The slewing body of an 80 kg robot links base and shoulder. Datum: slewing axis and the base's underside, x forward.

Below, a reducer 368 mm across has its output face at z = 213: 260 spigot, twelve M14 on 222, a 12 mm clocking pin at radius 111. The level shoulder axis lies at x = 570, z = 395. Its reducer (258 body, sixteen M12 on 283) seats at y = 16, facing +y; its motor (130 pilot, four M10 on 165) at y = −57, facing −y. A 336 mm gear cover with six M8 screws and two 8 mm pins on 318 seats at z = 300, above a 180 mm wheel. Its lobe for the slewing motor, 146 mm square, is centred 115 mm from the axis, 200° from x (counter-clockwise from above).

A stop block with two M16 screws sits beside the shoulder reducer, 201 mm from its axis, and takes 72 kN. A 20 mm pin on the base at y = 217, up to z = 144, must be pushed after half a turn either way. Cables leave sideways. Shoulder torque peaks at 10.5 kN m. Yearly: 300.

The body needs a gear room, a hollow arm and machined seats facing four ways, which suits a ductile iron sand casting round two cores. A weldment would need many curved plates and stress relief.

A drum about 400 mm across drops over the slewing reducer with 3 mm of clearance. From it a box-shaped arm rises to the shoulder, mostly on the −y side, because the reducer faces +y. Its walls are mostly 20 to 24 mm. Peak torque gives some 10 MPa in the closed section, and the two openings in the −y wall leave ample margin. Those openings also support the core, and one lets the cables out.

A 4 mm register centres the body on the reducer. The clocking slot runs radially, so it doesn't fight that register. Behind the stop block an ear 46 mm thick holds threads 28 deep. A lug reaching to radius 230 pushes the pin. Machined faces carry stock and are milled from four sides.

The part in CadQuery (millimetres):

```python
"""Turret."""

import math
import cadquery as cq


class Bolts:
    def __init__(self, count, m, circle):
        self.count, self.m, self.circle = count, m, circle


class Reducer:
    def __init__(self, outside, body, back, out, carrier, case_bolts, output_bolts, dowel):
        self.outside, self.body, self.back, self.out, self.carrier = outside, body, back, out, carrier
        self.case_bolts, self.output_bolts, self.dowel = case_bolts, output_bolts, dowel


SHOULDER_X, SHOULDER_Z = 570, 395  # J2 from the middle of the base's underside
STOCK = 3  # on cast faces that are machined
DRAFT, END_DRAFT = 1.5, 1.15
FIT = 0.04
LEAD = 0.8  # lead-in chamfer
PITCH = {4: 0.7, 5: 0.8, 6: 1, 8: 1.25, 10: 1.5, 12: 1.75, 14: 2, 16: 2, 20: 2.5}
CLEAR = {4: 4.5, 5: 5.5, 6: 6.6, 8: 9, 10: 11, 12: 13.5, 14: 15.5, 16: 17.5, 20: 22}
TAP_DRILL = {4: 3.3, 5: 4.2, 6: 5, 8: 6.8, 10: 8.5, 12: 10.2, 14: 12, 16: 14, 20: 17.5}
SINK = {4: 8, 5: 10, 6: 11, 8: 15, 10: 18, 12: 20, 14: 24, 16: 26, 20: 33}  # counterbore for a cap screw's head, by thread
GAUGE_HOLE = (6, 8)  # one on each side of every joint: a two-pin gauge enters both at the axis's zero
BIG_MOTOR_PILOT, BIG_MOTOR_BOLTS = 130, Bolts(4, 10, 165)
J1_REDUCER = Reducer(368, 300, 30, 95, 260, Bolts(16, 12, 336), Bolts(12, 14, 222), 12)
J2_REDUCER = Reducer(308, 258, 40, 88, 222, Bolts(16, 12, 283), Bolts(12, 16, 168), 12)
REGISTER = 4  # depth of the recess that centres a link on a reducer's output
J1_MODULE, J1_PINION_TEETH, J1_WHEEL_TEETH = 2.5, 22, 70
DRUM = 200
J1_SEAT = 118
J1_LUG = (30, 26, 230, 139)  # the lug that pushes the base's stop pin: width, height, reach and z
SKIRT_Z, J1_OUTPUT = 124, J1_SEAT + J1_REDUCER.out
J1_FLOOR, J1_COVER_Z, J1_COVER, J1_COVER_D, J1_COVER_BOLTS = J1_OUTPUT + 30, 300, 25, 336, Bolts(6, 8, 318)
J1_DOWEL_ANGLES, J1_MOTOR_LOBE = (60, 300), 146
J1_MOTOR_ANGLE, J1_CENTRES = 200, J1_MODULE * (J1_PINION_TEETH + J1_WHEEL_TEETH) / 2
WELL, GEAR_ROOM, J1_EYE, MOTOR_EYE = 176, 149, 65, 61  # cored radii
ROOF_Z, ROOF_SLOPE, ROOF_FALL = 357, 16.5, 14  # the drum's slanted top on the J1 axis
TURRET_ROWS = [(90, 142, 366, 150, 158, 6), (180, 144, 398, 118, 160, 6), (280, 176, 440, 64, 154, 6), (350, 206, 466, 24, 150, 6), (440, 238, 496, 12, 146, 6), (570, 270, 520, 10, 143, 6)]
TURRET_ROOM = [(150, 170, 366, 104, 136, 4), (200, 174, 384, 86, 136, 4), (280, 200, 416, 42, 132, 4), (350, 230, 442, 4, 128, 4), (420, 256, 466, 2, 122, 4)]
BARREL, BARREL_NEAR, RECESS, J2_SEAT, J2_MOTOR_Y = 165, -150, 116, 16, -57
TURRET_SLOT, TURRET_HOLE = (300, 392, 140, 42, 14), (290, 305, 64)  # x, z, sizes, slope; the slot lies low enough for the lip above it to fill
BARREL_RIBS, BARREL_RIB, CONDUIT_LUG = Bolts(16, 14, 300), -112, (515, 245, 34)  # the short ribs on the barrel's front, and y of their ends; x, z and size of the lug under it
STOP_ANGLE = 157
STOP_RADIUS = 201
STOP_BLOCK = (70, 40, 52)
STOP_SCREWS = 30
STOP_EAR, STOP_THREAD = 30, 28  # how far the ear under the block reaches to the near side, and the depth of its threads
MIDDLE = [(0, 0)]
WAYS = {"+X": (1, 0, 0), "-X": (-1, 0, 0), "+Y": (0, 1, 0), "-Y": (0, -1, 0), "+Z": (0, 0, 1), "-Z": (0, 0, -1)}


def facing(way, x=0, y=0, z=0):
    """A plane through a point that looks along an axis."""
    return cq.Plane((x, y, z), (0, 1, 0) if "X" in way else (1, 0, 0), WAYS[way])


def polar(radius, degrees):
    return radius * math.cos(math.radians(degrees)), radius * math.sin(math.radians(degrees))


def ring(bolts, centre=(0, 0), turn=0):
    """The holes of a bolt circle, half a pitch off the x axis."""
    spots = [polar(bolts.circle / 2, turn + (k + 0.5) * 360 / bolts.count) for k in range(bolts.count)]
    return [(centre[0] + x, centre[1] + y) for x, y in spots]


def outline(path, points):
    """A closed wire on a workplane through corners (x, y) or (x, y, radius)."""
    marks = []
    for k, p in enumerate(points):
        here, before, after = (cq.Vector(*q[:2]) for q in (p, points[k - 1], points[(k + 1) % len(points)]))
        if len(p) == 2:
            marks.append((here, None, here))
            continue
        u, v = (before - here).normalized(), (after - here).normalized()
        half = u.getAngle(v) / 2
        marks.append((here + u * (p[2] / math.tan(half)), here + (u + v).normalized() * (p[2] / math.sin(half) - p[2]), here + v * (p[2] / math.tan(half))))
    last = marks[0][2]
    path = path.moveTo(last.x, last.y)
    for start, middle, end in marks[1:] + marks[:1]:
        if (start - last).Length > 1e-6:
            path = path.lineTo(start.x, start.y)
        if middle is not None:
            path = path.threePointArc((middle.x, middle.y), (end.x, end.y))
        last = end
    return path.close()


def revolved(points, plane=facing("+Z"), at=MIDDLE):
    """A half section of corners (radius, height[, corner radius]) turned about the plane's normal, at each spot."""
    solid = outline(cq.Workplane("XZ"), points).revolve(360, (0, 0, 0), (0, 1, 0)).val()
    return cq.Workplane(plane).pushPoints(at).eachpoint(lambda loc: solid.moved(loc), True)


def rounded_box(path, width, height, radius, centre=(0, 0)):
    return outline(path, [(centre[0] + sx * width / 2, centre[1] + sy * height / 2, radius) for sx, sy in ((1, 1), (-1, 1), (-1, -1), (1, -1))])


def tapered(width, height, radius, reach, draft=DRAFT, centre=(0, 0)):
    """A drafted block with rounded corners, up from XY."""
    lean = reach * math.tan(math.radians(draft))
    foot = rounded_box(cq.Workplane("XY"), width, height, radius, centre)
    end = rounded_box(cq.Workplane("XY", origin=(0, 0, reach)), width - 2 * lean, height - 2 * lean, radius - lean, centre)
    return cq.Solid.makeLoft([foot.val(), end.val()], True)


def drafted(body):
    """A body whose square ends along Z lean in from the parting at y = 0."""
    box = body.val().BoundingBox()
    low, high, reach = box.zmin + 0.1, box.zmax - 0.1, max(box.ymax, -box.ymin) + 1
    lean = reach * math.tan(math.radians(END_DRAFT))
    corners = [(0, low), (reach, low + lean), (reach, high - lean), (0, high), (-reach, high - lean), (-reach, low + lean)]
    return body.intersect(cq.Workplane("YZ", origin=(-1000, 0, 0)).polyline(corners).close().extrude(2000))


def section(x, low, high, far, near, n, slope):
    """The outline across X at x: low to high on the parting, -near to far across it; n is 2 for an ellipse, 6 for nearly square."""
    z, half, edges = (low + high) / 2, (high - low) / 2, []
    for side in (-near, far):
        lean = slope * abs(side)
        turns = [k * math.pi / 400 for k in range(401)]
        rise = [abs(math.sin(t)) ** (2 / n) if 0 < k < 400 else 0 for k, t in enumerate(turns)]
        fine = [cq.Vector(x, side * r, z + (half - lean * r) * math.copysign(abs(math.cos(t)) ** (2 / n), math.cos(t))) for t, r in zip(turns, rise)]
        run = [0]
        for a, b in zip(fine, fine[1:]):
            run.append(run[-1] + (b - a).Length)
        points = [fine[0]]
        for k in range(1, 12):
            s = run[-1] * k / 12
            i = max(j for j in range(400) if run[j] <= s)
            points.append(fine[i] + (fine[i + 1] - fine[i]) * ((s - run[i]) / (run[i + 1] - run[i])))
        points.append(fine[-1])
        ways = [cq.Vector(0, way * side, -lean).normalized() * min(run[-1] / 12, 2 * abs(side)) for way in (1, -1)]
        edges.append(cq.Edge.makeSpline(points, tangents=ways, parameters=list(range(13)), scale=False))
    return cq.Wire.assembleEdges(edges)


def flowing(rows, count=16):
    """A smooth link along X through rows (x, bottom, top, far side, near side, fullness), drafted from y = 0."""
    steps = [b[0] - a[0] for a, b in zip(rows, rows[1:])]
    rates = [[(v - u) / h for u, v in zip(a, b)] for a, b, h in zip(rows, rows[1:], steps)]
    slopes = [rates[0], *([2 * p * q / (p + q) if p * q > 0 else 0 for p, q in zip(a, b)] for a, b in zip(rates, rates[1:])), rates[-1]]
    wires = []
    for i in range(count):
        s, k = i * sum(steps) / (count - 1), 0
        while k < len(steps) - 1 and s > steps[k]:
            s, k = s - steps[k], k + 1
        t, h = s / steps[k], steps[k]
        row = [(1 + 2 * t) * (1 - t) ** 2 * a + t * (1 - t) ** 2 * h * p + t * t * (3 - 2 * t) * b + t * t * (t - 1) * h * q
               for a, b, p, q in zip(rows[k], rows[k + 1], slopes[k], slopes[k + 1])]
        wires.append(section(*row, math.tan(math.radians(3 * DRAFT))))
    return cq.Solid.makeLoft(wires)


def face(plane, d, inner=0, stock=STOCK + 1, at=MIDDLE):
    """Takes the stock off a round face or ring."""
    return revolved([(inner / 2, 0), (d / 2, 0), (d / 2, stock), (inner / 2, stock)], plane, at)


def bore(plane, d, depth):
    """A flat-bottomed bore with a lead-in."""
    return revolved([(0, -depth), (d / 2, -depth), (d / 2, -LEAD), (d / 2 + LEAD, 0), (0, 0)], plane)


def drill(plane, at, d, depth):
    """Holes through a wall."""
    return cq.Workplane(plane).workplane(offset=-depth).pushPoints(at).circle(d / 2).extrude(depth + 1)


def ream(plane, at, d, depth, jig=False):
    """Pin holes, H7; drilled a little deeper, they end in the point of the mill's drill or the jig's."""
    pilot, (spare, point) = (d - 0.2) / 2, (0.5, 118) if jig else (2, 140)
    tip = depth + spare + pilot / math.tan(math.radians(point / 2))
    return revolved([(0, -tip), (pilot, -depth - spare), (pilot, -depth), (d / 2, -depth), (d / 2, 0), (0, 0)], plane, at)


def tap(plane, at, m, depth, through=False):
    """Threads; a blind one is drilled two pitches deeper."""
    core, floor = TAP_DRILL[m] / 2, depth + 2 * PITCH[m]
    end = [(0, -depth)] if through else [(0, -floor - core * 0.364), (core, -floor), (core, -depth)]
    return revolved([*end, (m / 2, -depth), (m / 2, 0), (0, 0)], plane, at)


def gauge_hole(plane):
    return ream(plane, MIDDLE, *GAUGE_HOLE, jig=True)


def output_dowel_slot(plane, r):
    """Clocks a link on its reducer's output, so that an overload can't shift its zero; it runs toward the axis, and leaves the centring to the register."""
    return cq.Workplane(plane).center(r.output_bolts.circle / 2, 0).slot2D(r.dowel + 2, r.dowel + FIT / 2).extrude(-(r.dowel + 1))


SHOULDER = facing("+Y", SHOULDER_X, 0, SHOULDER_Z)
SHOULDER_SEAT, SHOULDER_MOTOR = facing("+Y", SHOULDER_X, J2_SEAT, SHOULDER_Z), facing("-Y", SHOULDER_X, J2_MOTOR_Y, SHOULDER_Z)
STOP = cq.Location((SHOULDER_X, 0, SHOULDER_Z), (0, 1, 0), STOP_ANGLE) * cq.Location((0, 0, STOP_RADIUS))
STOP_HOLES = ring(Bolts(2, 16, STOP_SCREWS), polar(STOP_RADIUS, STOP_ANGLE - 90), STOP_ANGLE - 90)
J1_RELIEF = facing("+Y", 0, DRUM, J1_FLOOR + 12)


def turret_body():
    body = drafted(revolved([(0, SKIRT_Z - 5.8), (DRUM + 1, SKIRT_Z - 5.8), (DRUM - 2, 460), (0, 460)]))
    roof = (
        outline(cq.Workplane("YZ", origin=(-500, 0, 0)), [(-250, -ROOF_FALL), (0, 0, 500), (250, -ROOF_FALL), (250, -500), (-250, -500)])
        .extrude(1000)
        .rotate((0, 0, 0), (0, 1, 0), -ROOF_SLOPE)
        .translate((0, 0, ROOF_Z))
    )
    body = (
        body.intersect(roof)
        .edges()
        .filter(lambda e: e.BoundingBox().zmin > ROOF_Z - 90 and abs(math.hypot(*e.positionAt(0.5).toTuple()[:2]) - DRUM) < 3)
        .fillet(9)
    )
    body = body.union(flowing(TURRET_ROWS))
    body = body.union(revolved([(0, BARREL_NEAR), (RECESS + 14, BARREL_NEAR, 6), (BARREL - 3, -50, 120), (BARREL, 0), (BARREL - 0.7, J2_SEAT + STOCK), (0, J2_SEAT + STOCK)], SHOULDER))
    for x, z in ring(BARREL_RIBS, (SHOULDER_X, SHOULDER_Z)):
        if x > SHOULDER_X:
            body = body.union(cq.Solid.makeCone(BARREL_RIBS.m / 2 + 2, BARREL_RIBS.m / 2, 70, cq.Vector(x, BARREL_RIB + 70, z), cq.Vector(0, -1, 0)))
    x, z, d = CONDUIT_LUG
    body = body.union(revolved([(0, BARREL_NEAR), (d / 2, BARREL_NEAR, 3), (d / 2 + 4, 0), (d / 2 + 3, 8, 2), (0, 8)], facing("+Y", x, 0, z)))
    width, height, reach, z = J1_LUG
    body = body.union(tapered(width, height, 4, reach - DRUM + 10).moved(facing("-Y", 0, 10 - DRUM, z).location))
    # the ear that carries the stop block
    near = tapered(STOP_BLOCK[0] + 8, 80, 10, STOP_EAR, 4, (0, -19)).moved(STOP * facing("-Y").location)
    far = tapered(STOP_BLOCK[0] + 8, 80, 10, J2_SEAT + STOCK, 2, (0, 19)).moved(STOP * facing("+Y").location)
    return body.union(near).union(far)


def turret_rooms():
    """The cored rooms: the J1 well, the hollow arm with its two openings, and the J2 recess."""
    skirt, nose, seat = J1_REDUCER.outside / 2 + 3, J1_REDUCER.body / 2 + 5, J2_REDUCER.body / 2 - STOCK
    room = (
        cq.Workplane(obj=flowing(TURRET_ROOM, 10))
        .cut(revolved([(0, 100), (DRUM + 6, 100), (DRUM + 6, 175), (WELL - 3, 215), (WELL - 3, J1_COVER_Z + J1_COVER), (0, J1_COVER_Z + J1_COVER)]))
        .cut(cq.Workplane(SHOULDER).workplane(offset=-200).circle(BARREL - 8).extrude(400))
    )
    room = room.union(drafted(revolved([
        (0, 70), (skirt, 70), (skirt, J1_SEAT + 42, 6), (nose, J1_SEAT + 46, 6), (nose, J1_OUTPUT - REGISTER - STOCK), (78, J1_OUTPUT - REGISTER - STOCK), (78, J1_OUTPUT + 12), (J1_EYE, J1_OUTPUT + 12), (J1_EYE, J1_FLOOR + 2),
        (GEAR_ROOM, J1_FLOOR + 2, 8), (GEAR_ROOM, J1_COVER_Z + STOCK), (WELL, J1_COVER_Z + STOCK, 4), (WELL, 450), (0, 450),
    ])))
    x, z, length, width, slope = TURRET_SLOT
    opening = tapered(length + 4, width + 4, width / 2 + 2, 85, 2)
    room = room.union(opening.moved(facing("-Y", x, -100, z).location * cq.Location((0, 0, 0), (0, 0, 1), slope)))
    x, z, d = TURRET_HOLE
    room = room.union(cq.Solid.makeCone(d / 2 + 2, d / 2 - 1, 85, cq.Vector(x, -100, z), cq.Vector(0, -1, 0)))
    return room.union(revolved([
        (0, BARREL_NEAR - 35), (RECESS - 2, BARREL_NEAR - 35), (RECESS, BARREL_NEAR), (RECESS - 3, J2_MOTOR_Y - STOCK, 5), (MOTOR_EYE, J2_MOTOR_Y - STOCK), (MOTOR_EYE, -32),
        (seat, -32, 5), (seat, J2_SEAT + STOCK), (seat - 2, J2_SEAT + 40), (0, J2_SEAT + 40),
    ], SHOULDER))


turret = turret_body().cut(turret_rooms())

# skirt, floor and J1 register
output = facing("-Z", z=J1_OUTPUT - REGISTER)
turret = (
    turret.cut(face(facing("-Z", z=SKIRT_Z), 2 * DRUM + 30, J1_REDUCER.outside - 10, 6))
    .cut(face(output, J1_REDUCER.body + 6, 150, 7))
    .cut(bore(output, J1_REDUCER.carrier, REGISTER))
    .cut(output_dowel_slot(facing("-Z", z=J1_OUTPUT), J1_REDUCER))
)

# gear cover seat and motor lobe seat
cover = facing("+Z", z=J1_COVER_Z)
lobe = (
    cq.Workplane(cover)
    .center(J1_CENTRES + 50, 0)
    .box(100, J1_MOTOR_LOBE + 4, J1_COVER, centered=(True, True, False))
    .edges("|Z")
    .fillet(10)
    .rotate((0, 0, 0), (0, 0, 1), J1_MOTOR_ANGLE)
)
turret = turret.cut(face(cover, J1_COVER_D + 4, 2 * GEAR_ROOM - 6)).cut(lobe)

# J1 screws, gear cover threads and dowel holes
floor = facing("+Z", z=J1_FLOOR)
turret = (
    turret.cut(cq.Workplane(floor).pushPoints(ring(J1_REDUCER.output_bolts)).circle(SINK[14] / 2).extrude(3))
    .cut(drill(floor, ring(J1_REDUCER.output_bolts), CLEAR[14], J1_FLOOR - J1_OUTPUT))
    .cut(tap(cover, ring(J1_COVER_BOLTS, turn=J1_MOTOR_ANGLE), 8, 18))
    .cut(ream(cover, [polar(J1_COVER_BOLTS.circle / 2, J1_MOTOR_ANGLE + a) for a in J1_DOWEL_ANGLES], 8, 12))
)

# J2 reducer and stop block
turret = (
    turret.cut(face(SHOULDER_SEAT, 2 * BARREL + 4, J2_REDUCER.body - 20))
    .cut(face(SHOULDER_SEAT, 112, at=[polar(STOP_RADIUS - 12, STOP_ANGLE - 90)]))
    .cut(bore(SHOULDER_SEAT, J2_REDUCER.body, J2_REDUCER.back + 2))
    .cut(tap(SHOULDER_SEAT, ring(J2_REDUCER.case_bolts), 12, 24))
    .cut(tap(SHOULDER_SEAT, STOP_HOLES, 16, STOP_THREAD))
)

# J2 motor
turret = (
    turret.cut(face(SHOULDER_MOTOR, 210, 110))
    .cut(bore(SHOULDER_MOTOR, BIG_MOTOR_PILOT, 26))
    .cut(tap(SHOULDER_MOTOR, ring(BIG_MOTOR_BOLTS), 10, 25, through=True))
)

# lug thread, the thread for an M8 relief valve, by which old grease leaves the gear room, and gauge holes
turret = (
    turret.cut(tap(facing("-Y", CONDUIT_LUG[0], BARREL_NEAR, CONDUIT_LUG[1]), MIDDLE, 12, 20))
    .cut(drill(J1_RELIEF, MIDDLE, TAP_DRILL[8], DRUM - GEAR_ROOM + 2))
    .cut(tap(J1_RELIEF, MIDDLE, 8, 10))
    .cut(gauge_hole(facing("+X", DRUM + 1, 0, SKIRT_Z + 10)))
    .cut(gauge_hole(facing("-Z", SHOULDER_X, 4, SHOULDER_Z - BARREL)))
)

result = turret
```
